The first output winding of a transformer needs its end turns held away from the coil former's flanges. One of these parts fills the space at each end.

Sizes are from the centre of the former, y toward the rear:
- Inside lies a barrier, 95.6 × 125.0 mm with 18.6 mm corners; outside, the next film wrap starts at 103.2 × 132.6 mm with 22.4 mm corners. Both are centred at y = 2.6.
- The flanges are 81.5 mm apart, and the winding needs 74.2 mm of that.
- Two sleeved leads, under 2.9 mm thick, leave upward at x = −26.25 and −18.75, y = −61.8.
- The input winding ends 7.5 mm from the flange behind the 0.8 mm barrier. Creepage between the windings must be at least 8.2 mm.

Varnish soaks the coil afterwards. Yearly need: 10,000.

The space is a ring that grows as the winding grows, so the part is built from adhesive fleece tape, wound up level with each layer of wire. It then supports the end turns at every layer, and varnish can soak in.

The ring is 3.8 mm thick, filling the room between barrier and wrap. Its height is 3 mm. Two bands leave 75.5 mm for a winding that needs 74.2 mm, and creepage becomes 7.5 + 0.8 + 3 = 11.3 mm. Bands of 4 mm would leave only 73.5 mm, and the last turn would not fit.

Two ways of 2.9 mm diameter let the sleeved leads rise through the ring. They are centred in its thickness, with 0.45 mm of tape on either side.

CAD program (FreeCAD, mm):

```python
"""Inner secondary margin. x and y are from the centre of the former, z from the band's underside."""

import FreeCAD as App
import Part
from FreeCAD import Vector

TUBE_W = 63.4
TUBE_L = 87.6
TUBE_R = 2.5
PITCH = 7.5
BUILDS = {"Inner primary": 7.9, "Outer primary": 7.4, "Barrier": 0.8, "Inner secondary": 3.8,
          "Interlayer": 0.4, "Outer secondary": 3.8, "Outer wrap": 0.4}
LEAD_OUTS = {"Inner primary": 2.6, "Outer primary": 2.6}  # more at the rear head, where sleeved taps cross the turns
MARGINS = {"Outer primary": 7.5, "Inner secondary": 3, "Outer secondary": 3}
FACES = {}
BULGES = {}
face = bulge = 0
for name, build in BUILDS.items():
    FACES[name] = (face, face + build)
    BULGES[name] = (bulge, bulge + LEAD_OUTS.get(name, 0))
    face, bulge = FACES[name][1], BULGES[name][1]
TAPS = {"Inner primary": {1: ("P0", 0), 2: ("P22", 15), 3: ("P45", 31), 4: ("P230", 156)},
        "Outer primary": {4: ("P230", 0), 5: ("P400", 116), 6: ("P460", 157), 7: ("P500", 184), 8: ("P550", 217)},
        "Inner secondary": {9: ("A0", 0), 10: ("A115", 80)},
        "Outer secondary": {11: ("B0", 0), 12: ("B115", 80)}}
LEAD_INSET, LEAD_WAY = 1.9, 2.9
PRIMARY_POLES = 8
SECONDARY_POLES = 4


def coil_block(build, bulge, height):
    """Block with rounded corners, out to a build around the tube."""
    width = TUBE_W + 2 * build
    length = TUBE_L + 2 * build + bulge
    block = Part.makeBox(width, length, height, Vector(-width / 2, (bulge - length) / 2, 0))
    corners = [e for e in block.Edges if e.BoundBox.ZLength > height / 2]
    return block.makeFillet(TUBE_R + build, corners)


def coil_band(name, height):
    inner, outer = [coil_block(build, bulge, height) for build, bulge in zip(FACES[name], BULGES[name])]
    return outer.cut(inner)


def lead_start(winding, n):
    """Where the lead to pole n leaves the winding's end."""
    x, side = POLES[n - 1]
    return x, side * (TUBE_L / 2 + FACES[winding][1] - LEAD_INSET) + (BULGES[winding][1] if side > 0 else 0)


POLES = [((k - (PRIMARY_POLES - 1) / 2) * PITCH, side)
         for side, count in ((1, PRIMARY_POLES), (-1, SECONDARY_POLES)) for k in range(count)]
winding = "Inner secondary"

band = coil_band(winding, MARGINS[winding])
for n in TAPS[winding]:
    x, y = lead_start(winding, n)
    band = band.cut(Part.makeCylinder(LEAD_WAY / 2, MARGINS[winding] + 2, Vector(x, y, -1)))

result = band
Part.show(result)
```
